In a servo motor, the outer ring of the front bearing must be held in its shield, and the holding brake's magnet must be carried on the same spot. One ring does both.

Take the bearing's rear face as zero, plus to the rear. The bearing sits in an 80 mm bore that ends at +1.6. Its outer ring is solid from 67.4 mm diameter outward; what lies inside that turns or is a thin shield. The magnet is 100 mm across, its face stands at +8, and it has a centring recess 76 mm wide and 2.5 deep. M5 screws come through the shield on a 90 mm circle: those at 30, 150 and 270° go on into the magnet, those at 90, 210 and 330° are for this ring. A 4 mm dowel at 180° ties shield, ring and magnet. Angles are as seen from the rear.

The brake holds 24 Nm. Clean, dry space; 3,000 a year.

The clamping force must land on the bearing and nowhere else. A nose 79.9 mm across enters the bearing's bore by 1.6 mm and leaves 0.4 mm between the flange and the shield. The 69 mm bore keeps the ring off the bearing's shield.

All faces are round, so it is turned from hollow bar in 11SMnPb30, then drilled. The flange is 6 mm thick, which gives the three M5 threads 6 mm of steel. The other three holes are 5.5 mm, for the magnet's screws to pass.

A pilot at the back centres the magnet. It is 75.8 mm across, 0.2 less than the recess, because pilot and dowel would otherwise fight over the position. The dowel is pressed into a 3.98 mm hole. If it alone held the brake's torque, it would carry 24 Nm / 45 mm = 533 N, or 42 MPa in shear.

The part in CadQuery (millimetres):

```python
"""Bearing retainer."""

import math
import cadquery as cq

DOME_PCD = 90
RETAINER_ANGLES, BRAKE_ANGLES = (90, 210, 330), (30, 150, 270)
PIN_ANGLE = 180
DOWEL_SEAT = 3.98
FRONT_BEARING_D = 80
RETAINER_D, RETAINER_BORE, RETAINER_NOSE, RETAINER_T, BRAKE_PILOT_D, BRAKE_PILOT_L = 100, 69, 2, 6, 76, 2
BRAKE_PILOT_PLAY = 0.2  # so that pilot and dowel go in together
CLEAR = {3: 3.4, 4: 4.5, 5: 5.5, 6: 6.6}  # ISO 273 medium


def polar(r, angle):
    return r * math.cos(math.radians(angle)), r * math.sin(math.radians(angle))


DOME_POINTS = [polar(DOME_PCD / 2, a) for a in RETAINER_ANGLES + BRAKE_ANGLES]
PIN_AT = polar(DOME_PCD / 2, PIN_ANGLE)

RETAINER_BACK, RETAINER_L = RETAINER_NOSE + RETAINER_T, RETAINER_NOSE + RETAINER_T + BRAKE_PILOT_L
RETAINER_FRONT_SIDE = [(FRONT_BEARING_D / 2 - 0.55, 0), (FRONT_BEARING_D / 2 - 0.05, 0.5), (FRONT_BEARING_D / 2 - 0.05, RETAINER_NOSE),
                       (RETAINER_D / 2 - 0.4, RETAINER_NOSE), (RETAINER_D / 2, RETAINER_NOSE + 0.4)]
RETAINER_PILOT_R = (BRAKE_PILOT_D - BRAKE_PILOT_PLAY) / 2
RETAINER_BACK_SIDE = [(RETAINER_PILOT_R - 0.5, RETAINER_L), (RETAINER_PILOT_R, RETAINER_L - 0.5), (RETAINER_PILOT_R, RETAINER_BACK),
                      (RETAINER_D / 2 - 0.4, RETAINER_BACK), (RETAINER_D / 2, RETAINER_BACK - 0.4)]

result = (
    cq.Workplane("XZ")
    .polyline([(RETAINER_BORE / 2, 0), *RETAINER_FRONT_SIDE, *RETAINER_BACK_SIDE[::-1], (RETAINER_BORE / 2, RETAINER_L)])
    .close()
    .revolve(360, (0, 0, 0), (0, 1, 0))
    .copyWorkplane(cq.Workplane("XY", origin=(0, 0, RETAINER_L)))
    .pushPoints(DOME_POINTS[:3])
    .hole(5)
    .pushPoints(DOME_POINTS[3:])
    .hole(CLEAR[5])
    .pushPoints([PIN_AT])
    .hole(DOWEL_SEAT)
)
```
